A small slide pushes a doll through a birthing manikin. Please design the support at the outlet end of its lead screw, which takes the whole push: 130 N steady, 260 N peak, drawing the screw away from the outlet.

Datum: the screw's axis.
- Mounting deck 22 mm below, 4 mm thick, screwed from underneath.
- Two 12 mm guide shafts at the axis's height, 42 mm to each side, to be held against sliding.
- A 608 bearing (8 x 22 x 7 mm) on the screw. A 9 mm clamping nut sits outside it, on the 10 mm of screw that sticks out.
- The carriage arrives on two rubber buffers, 10 mm across, which you carry 27 mm to each side.
- An arm on the carriage passes overhead, 13 mm above the axis, between 13 and 27 mm to the left. Elsewhere a plastic tub leaves 18 mm.

Some damp gets in. Yearly need: 200.

Shafts and bearing must line up with the other end of the slide, so all three bores are reamed in one setting, in a milled aluminium block 116 by 12 mm.

The nut pulls the bearing inward, away from the outlet. Its 7 mm seat therefore opens to the outside and ends on a shoulder: a bore of 18 mm goes on through the remaining 5 mm and leaves a ledge under the outer ring. The thrust needs no retaining plate.

The top lies 12 mm above the axis, 1 mm under the passing arm. That would leave only 1 mm over the 22 mm bearing, so a narrow boss adds 5 mm in the middle. It tapers from 26 to 14 mm wide, which keeps it beside the arm's path and 1 mm under the tub.

Two M4 threads in the foot hold it down. At 260 N the tipping moment is 260 x 22 = 5.7 N m; over half the 12 mm foot that is about 480 N a screw. M4 set screws from both ends lock the shafts.

CAD program (CadQuery, mm):

```python
"""Front block. Z is the screw's axis and points to the outlet, Y is up, and the inner face lies on z = 0."""

import cadquery as cq

TRUNK_WALL = 5

PITCH = {2: 0.4, 3: 0.5, 4: 0.7, 5: 0.8, 6: 1, 8: 1.25, 10: 1.5}
TIGHT = 0.015


def whole(*half):
    """An outline from the corners of its +x half."""
    return [*half, *[(-x, *rest) for x, *rest in half[::-1] if x]]


CHASSIS_T = 4
DECK = TRUNK_WALL + CHASSIS_T
SCREW_Z = 31
ROD_X = 42
ROD_D = 12
BLOCK_T = 12
SLIDE_W = 116
BLOCK_H = 34
BLOCK_SCREW_X = 27
BEARING_BOSS = (13, 7, 5)  # half width at its foot and top, height: the carriage's arm passes beside it
SCREW_BEARING = (8, 12.5, 22, 7)
BEARING_SHOULDER = 18

BLOCK_FOOT = DECK - SCREW_Z


def tap(part, plane, spots, d, depth, thread):
    """Drills holes from the plane into the part and taps them so deep."""
    return (
        part.copyWorkplane(plane)
        .pushPoints(spots)
        .hole(d - PITCH[d], depth)
        .pushPoints(spots)
        .hole(d, thread)
    )


top = BLOCK_FOOT + BLOCK_H
foot, crown, rise = BEARING_BOSS
# corners x, y, radius
corners = whole(
    (SLIDE_W / 2, BLOCK_FOOT, 1),
    (SLIDE_W / 2, top, 6),
    (foot, top, 9),
    (crown, top + rise, 6),
)

block = cq.Workplane("XY").polyline([(x, y) for x, y, _ in corners]).close().extrude(BLOCK_T)
for x, y, radius in corners:
    corner = cq.selectors.NearestToPointSelector((x, y, BLOCK_T / 2))
    block = block.edges("|Z").edges(corner).fillet(radius)

# rods and screw bearing
bearing_d = SCREW_BEARING[2] - TIGHT
block = (
    block.copyWorkplane(cq.Workplane("XY", origin=(0, 0, BLOCK_T)))
    .pushPoints([(ROD_X, 0), (-ROD_X, 0)])
    .cskHole(ROD_D, ROD_D + 1, 90)
    .pushPoints([(0, 0)])
    .hole(BEARING_SHOULDER)
    .pushPoints([(0, 0)])
    .cskHole(bearing_d, SCREW_BEARING[2] + 1, 90, depth=SCREW_BEARING[3])
)

# tapped holes in the foot and in both ends
under = cq.Workplane("XZ", origin=(0, BLOCK_FOOT, BLOCK_T / 2))
left = cq.Workplane("YZ", origin=(SLIDE_W / 2, 0, BLOCK_T / 2))
right = cq.Workplane("ZY", origin=(-SLIDE_W / 2, 0, BLOCK_T / 2))
block = tap(block, under, [(BLOCK_SCREW_X, 0), (-BLOCK_SCREW_X, 0)], 4, 13, 10)
block = tap(block, left, [(0, 0)], 4, 14, 12)
block = tap(block, right, [(0, 0)], 4, 14, 12)

result = block
```
